- Purpose: closes the rear opening of a robot's wrist joint over its board and wires. Fitters take it off for repairs, and people may bump into it.
- Opening: 99 mm across outside and 93 mm inside, seen along the joint's axis. Its rim lies in a plane tilted by 21°.
- Datum: the middle of that rim.
- Under it: wire loops rise to 41 mm above the datum, from 3 mm on the low side of the axis to 30 mm on the high side.
- Housing: four 2.4 mm radial holes, 4.5 mm below the rim, at 62°, 135°, 225° and 298° from the rim's high side. They take 2.2 mm tapping screws from outside.
- Gasket: soft foam, 3 mm wide, stuck to the cap's edge and squeezed to 1 mm on the rim.
- IP54, coolant mist, up to 60 °C, white.
- 800 a year.

The cap must be light, blunt and quick to open. I mould it in PC-ABS with a 2.2 mm wall; it tapers from 49.5 to 40 mm radius, which gives the mould ample draft.

Its top rises by 29° toward the high side, and is 44 mm above the datum at 3 mm on the low side of the axis. Less the wall, that leaves about 0.4 mm over the nearest loop, so the wires must be laid as planned. The top edge is rounded by 13 mm for anyone who meets it.

The edge stops 1 mm above the housing's rim, the gasket's squeezed height. Four tabs, 5 mm wide and 4.8 mm thick, reach 10 mm into the opening with about 0.3 mm to its wall. Their tips are bevelled, so they find the opening without catching on its rim.

The screws bite radially into 1.75 mm pilots in the tabs. Moulded pilots would need four slides pointing four ways; at 800 a year I drill them in a jig, and the mould simply opens and shuts.

CAD program (build123d, mm):

```python
"""Small cap."""

import math
from types import SimpleNamespace as Sizes
from build123d import *

LEAD_IN = 0.5
PITCH = {2: 0.4, 2.5: 0.45, 3: 0.5, 4: 0.7, 5: 0.8, 6: 1, 8: 1.25, 10: 0.75}  # ISO 261; M10 is fine
GASKET_GAP = 1
MOUTH_WALL = 3
CAP_WALL, CAP_PLAY = 2.2, 0.15
TAB_W, TAB_T, TAB_L, TAB_SCREW, TAB_BEVEL = 5, 4.8, 10, 4.5, (1.5, 3)
TAB_ANGLES = (62, 135, 225, 298)
CAP_SCREW_PILOT = 1.75
SMALL_CAP = Sizes(r=49.5, slant=21, edge=13, rows=[(0, 49.5, 21, 0), (22, 45.5, 25, -1), (44, 40, 29, -3)])
UP = (Align.CENTER, Align.CENTER, Align.MIN)
DOWN = (Align.CENTER, Align.CENTER, Align.MAX)


def polar(r, angle):
    return r * math.cos(math.radians(angle)), r * math.sin(math.radians(angle))


def holes(spots, way, d, depth, kind="clear", sink=None, lead=LEAD_IN, cone=0):
    """Like holes that enter at the spots and run along way. Kinds: clear, pilot, flat, ream, tap (blind), nut (tapped through), seat, room.
    sink is a counterbore: (diameter, how far it stands open before the spot), with a floor that falls by cone diameters; lead is a seat's chamfer."""
    return Sizes(spots=[Vector(p) for p in spots], way=Vector(way).normalized(), d=d, depth=depth, kind=kind, sink=sink, lead=lead, cone=cone)


def bore(*groups):
    """Cuts the groups of holes into the piece being built."""
    for g in groups:
        mouths = [Plane(p, z_dir=g.way) for p in g.spots]
        with Locations(*mouths):
            Cylinder(g.d / 2, g.depth, align=UP, mode=Mode.SUBTRACT)
            if g.kind == "tap":
                Cylinder((g.d - PITCH[g.d]) / 2, g.depth + 2 * PITCH[g.d], align=UP, mode=Mode.SUBTRACT)
            if g.kind == "seat":
                Cone(g.d / 2 + g.lead, g.d / 2 - g.lead, 2 * g.lead, align=UP, mode=Mode.SUBTRACT)
            if g.sink:
                Cylinder(g.sink[0] / 2, g.sink[1], align=DOWN, mode=Mode.SUBTRACT)
            if g.cone:
                Cone(g.sink[0] / 2, 0, g.cone * g.sink[0], align=UP, mode=Mode.SUBTRACT)


def slanted(z, slant, shift=0):
    """A plane that rises toward +x, the rim's high side."""
    c, s = polar(1, slant)
    return Plane((shift, 0, z), x_dir=(-c, 0, -s), z_dir=(-s, 0, c))


def barrel_sections(rows):
    """Slanted sections that are circles when seen along the axis."""
    return [Face(Wire([Edge.make_ellipse(r / math.cos(math.radians(slant)), r, slanted(z, slant, shift))])) for z, r, slant, shift in rows]


def cap_screws(cap):
    """Where the cap's screws cross the mouth's bore, from the mouth's middle, and their way in."""
    rise = math.tan(math.radians(cap.slant))
    spots = [polar(cap.r - MOUTH_WALL, angle) for angle in TAB_ANGLES]
    return [(Vector(x, y, x * rise - TAB_SCREW), Vector(-x, -y).normalized()) for x, y in spots]


def cap_rim(c):
    return slanted(0, c.slant).offset(GASKET_GAP)


def cap_dome(c, wall=0):
    rows = [(z, r - wall * 1.05, slant, shift) for z, r, slant, shift in c.rows]
    z, r, slant, shift = rows[-1]
    rows[-1] = (z - wall / math.cos(math.radians(slant)), r + wall * 0.35, slant, shift)
    with BuildPart() as dome:
        loft(barrel_sections(rows))
        fillet(dome.faces().filter_by(GeomType.PLANE).sort_by(Axis.Z)[-1].edges(), c.edge - wall)
    return dome.part


def cap_tabs(c):
    """Four drafted tabs that hang from the cap's wall; their bevelled tips find the housing's mouth"""
    out = c.r - MOUTH_WALL - CAP_PLAY
    with BuildPart() as tabs:
        for (spot, _), angle in zip(cap_screws(c), TAB_ANGLES):
            tip, top = spot.Z + TAB_SCREW - TAB_L, spot.Z + 50
            loft([Face(Wire.make_rect(TAB_T + grow - bevel, TAB_W + grow,
                                      Plane((*polar(out - (TAB_T + bevel) / 2 - 0.15, angle), z), x_dir=(*polar(1, angle), 0), z_dir=(0, 0, 1))))
                  for z, grow, bevel in ((tip, -0.2, TAB_BEVEL[0]), (tip + TAB_BEVEL[1], 0, 0), (top, 1.2, 0))], ruled=True)
    return tabs.part


def cap_holes(c):
    return [holes([spot], way, CAP_SCREW_PILOT, TAB_T + 1, "pilot") for spot, way in cap_screws(c)]


def cap_moulding(c):
    with BuildPart() as shell:
        add(cap_dome(c))
        split(bisect_by=cap_rim(c))
        add(cap_dome(c, CAP_WALL), mode=Mode.SUBTRACT)
        with BuildPart():
            add(cap_dome(c, CAP_WALL / 2))
            extrude(barrel_sections([(1, c.r - 2, c.slant, 0)])[0], TAB_L + 5, dir=(0, 0, -1))
            add(cap_tabs(c), mode=Mode.INTERSECT)
    return shell.part


c = SMALL_CAP

with BuildPart() as cover:
    add(cap_moulding(c))
    bore(*cap_holes(c))

result = cover.part
```
